The drone's battery slides in from the rear and forms part of its underside. This tray is the lower part of the battery's case.

Datum: the tray's rim, on the middle plane, at the front wall of the drone's bay; distances run back and down.
- Cell: 34 x 50 x 10 mm, a soft pouch, centred 41.5 back. Its leads leave at the front, and it may swell a little.
- Lid: a plate 1.0 mm thick and 50.6 wide, flush with the rim, to be joined for good. Its middle, 36 wide inside, is raised clear of the cell and holds a circuit board, whose underside is level with the rim.
- Drone: its underside is 0.2 above the rim. The belly ahead lies 13 down; stay above 15. The fuselage ends 80.7 back in a wide curve, where the tray closes the bay's mouth, 43 wide and 6.7 above the rim.

A thumb on the underside draws the battery out against 15 N. It gets dropped on tables. We need 100,000 a year.

The pouch needs a hard case that can't be opened, so I mould the tray in ABS, which welds well by ultrasound to a lid of the same plastic. A ledge 0.5 mm wide runs along the sides and tail, 1 mm below the rim, for the lid to weld to. Along its whole length stands the ridge that melts, 0.25 mm high and 0.3 mm wide at its foot: on a flat ledge the melt has no place to start, and the weld can't be relied on. The lid starts 0.25 mm above the rim and sinks flush as the ridge melts.

The walls are 0.9 mm. They slope inward from 53 mm at the rim to about 43 mm at the floor, which carries on the belly's shape and lets the tray leave its mould. The floor is 12.8 mm down. That takes the cell, 0.5 mm of tape and, under the lid's circuit board, 1.4 mm for swelling.

Low ribs centre the cell with 0.7 mm free on each side, and more at the front for its leads.

At the rear the tray rises 6.5 mm above the rim and fills the bay's mouth. Four cross ribs under the tail, 22 mm long and 0.7 mm high, give the thumb a grip.

The part in CadQuery (millimetres):

```python
"""Battery tray, placed as in the drone: x to its right, y forward, z up. The brief's datum is at x = 0, y = 7.5, z = 25.3."""

import math
import cadquery as cq

WALL = 1.0
THIN = 0.9
RIB = 0.9
DRAFT, RIB_DRAFT = 2, 0.75
GAP, PLAY = 0.1, 0.2  # a side, between pieces at rest and pieces that move
UNDER = 25.5
SEAM = 33
TAIL = [(23.6, -71, 14), (0, -73.8, 90)]
TAIL_START = -58.4
BAY_X, BAY_ROOF, BAY_FRONT = 21.6, SEAM - WALL, 7.5
PACK_X, PACK_TOP, PACK_LID, PACK_FRONT = 27.6, BAY_ROOF - PLAY, UNDER - PLAY, BAY_FRONT - 0.2
PACK_TAIL, PACK_LOW = -64, 12.5  # from here back the tray rises into the bay; its underside
PACK_LEVELS = [(PACK_TOP, 0), (PACK_LID, 1.1), (15.5, 3.3), (13.4, 4.2), (PACK_LOW, 6.0)]  # z, inset
CELL = (34, 50, 10)
CELL_Y = -34
WELD_LAND, GRIPS, GRIP = 0.5, (-63, -60, -57, -54), (22, 1.3, 0.7)  # the ledge under the lid's rim; y and size of the ribs that a thumb draws the pack by
WELD_RIDGE = (0.3, 0.05, 0.25)  # width at foot and tip, and height, before it melts


def slope(degrees):
    return math.tan(math.radians(degrees))


def both(half):
    """The corners of a symmetric outline from those of its right half."""
    return [*half, *((-c[0], *c[1:]) for c in reversed(half) if c[0])]


def pairs(places):
    return [(s * p[0], *p[1:]) for p in places for s in (-1, 1)]


def rect(x0, x1, y0, y1, r=0):
    return [(x0, y0, r), (x1, y0, r), (x1, y1, r), (x0, y1, r)]


def centred(x, y, long, wide, r=0):
    return rect(x - long / 2, x + long / 2, y - wide / 2, y + wide / 2, r)


def outline(corners, z=0, inset=0):
    """A wire through corners (x, y, radius), moved in by inset, at height z."""
    if sum(a[0] * b[1] - b[0] * a[1] for a, b in zip(corners, [*corners[1:], corners[0]])) < 0:
        corners = corners[::-1]
    points, bends = [cq.Vector(c[0], c[1], z) for c in corners], []
    for k, corner in enumerate(corners):
        a, b = (points[k] - points[k - 1]).normalized(), (points[(k + 1) % len(points)] - points[k]).normalized()
        turn = math.atan2(a.cross(b).z, a.dot(b))
        tip = points[k] + cq.Vector(-a.y - b.y, a.x + b.x, 0) * (inset / (1 + a.dot(b)))
        radius = max(corner[2] - inset * math.copysign(1, turn), 0.25) if len(corner) > 2 and corner[2] else 0
        reach = radius * math.tan(abs(turn) / 2)
        bends.append((tip - a * reach, a, tip + b * reach))
    edges = []
    for (start, way, end), following in zip(bends, [*bends[1:], bends[0]]):
        if (end - start).Length > 1e-6:
            edges.append(cq.Edge.makeTangentArc(start, way, end))
        if (following[0] - end).Length > 1e-6:
            edges.append(cq.Edge.makeLine(end, following[0]))
    return cq.Wire.assembleEdges(edges)


def stack(corners, levels):
    """Feature: one outline lofted through levels (z, inset)."""
    return cq.Workplane(obj=cq.Solid.makeLoft([outline(corners, z, inset) for z, inset in levels], True))


def drafted(corners, z0, z1, inset=0, draft=DRAFT):
    """Feature: an outline at z0, extruded to z1 and narrowing by the draft (widening, if that is negative)."""
    return stack(corners, [(z0, inset), (z1, inset + abs(z1 - z0) * slope(draft))])


def pack_body(wall=0):
    """The battery's outside, which carries on the belly and the tail; with wall, the room inside."""
    levels = [(z + wall * lift, inset + wall * push) for (z, inset), (lift, push) in zip(PACK_LEVELS, ((1, 0.85), (0, 1), (0.3, 1), (0.65, 0.8), (1, 0.25)))]
    pack = stack(both([(PACK_X, 30, 0), (PACK_X, TAIL_START + 1.5, 0), *((x and x - 0.3, y + 0.2, r) for x, y, r in TAIL)]), levels)
    front = cq.Plane(origin=(0, PACK_FRONT - wall, PACK_LID), xDir=(1, 0, 0), normal=(0, -1, slope(DRAFT)))
    return pack.intersect(cq.Workplane(front).rect(100, 100).extrude(100))


def lid_plan(ahead=0):
    """The tray's mouth, less a gap."""
    inset = PACK_LEVELS[1][1] + THIN + PLAY + GAP
    return both([(PACK_X, PACK_FRONT - THIN - GAP + inset + ahead, 0), (PACK_X, TAIL_START + 1.5, 0), *((x and x - 0.3, y + 0.2, r) for x, y, r in TAIL)]), inset


def tray_step():
    """All that lies over the tray's rim, but for its tail, which fills the bay's mouth."""
    return drafted(both([(40, 20), (40, -90), (BAY_X - 0.35, -90), (BAY_X - 0.35, PACK_TAIL)]), PACK_LID, PACK_TOP + 1, draft=-DRAFT)


def tray_ribs():
    """The ledge along sides and tail that the lid is welded to, with the ridge that melts, and the ribs that centre the cell."""
    (plan, inset), seat = lid_plan(5), PACK_LID - WALL
    foot, tip, high = WELD_RIDGE
    # the ridge's outer and inner flank, about the ledge's middle
    outer, inner = (
        stack(plan, [(seat, inset + (WELD_LAND + way * foot) / 2), (seat + high, inset + (WELD_LAND + way * tip) / 2)])
        for way in (-1, 1)
    )
    ribs = (
        drafted(plan, seat, seat - 7, draft=0)
        .union(outer)
        .cut(inner)
        .cut(drafted(plan, seat, seat - 7, inset + WELD_LAND, 0.6))
    )
    for x, y in pairs([(CELL[0] / 2 + 0.7 + 5, CELL_Y + d) for d in (-18, 18)]):
        ribs = ribs.union(drafted(centred(x, y, 10, RIB), PACK_LOW + 4, PACK_LOW, draft=-RIB_DRAFT))
    for y in (CELL_Y - CELL[1] / 2 - 1.3, CELL_Y + CELL[1] / 2 + 2.3):
        ribs = ribs.union(drafted(centred(0, y, 12, RIB), PACK_LOW + 4, PACK_LOW, draft=-RIB_DRAFT))
    return ribs.intersect(pack_body(THIN / 2))


tray = pack_body().cut(pack_body(THIN)).cut(tray_step()).union(tray_ribs())
for y in GRIPS:
    tray = tray.union(drafted(centred(0, y, *GRIP[:2], 0.6), PACK_LOW, PACK_LOW - GRIP[2], draft=15))

result = tray
```
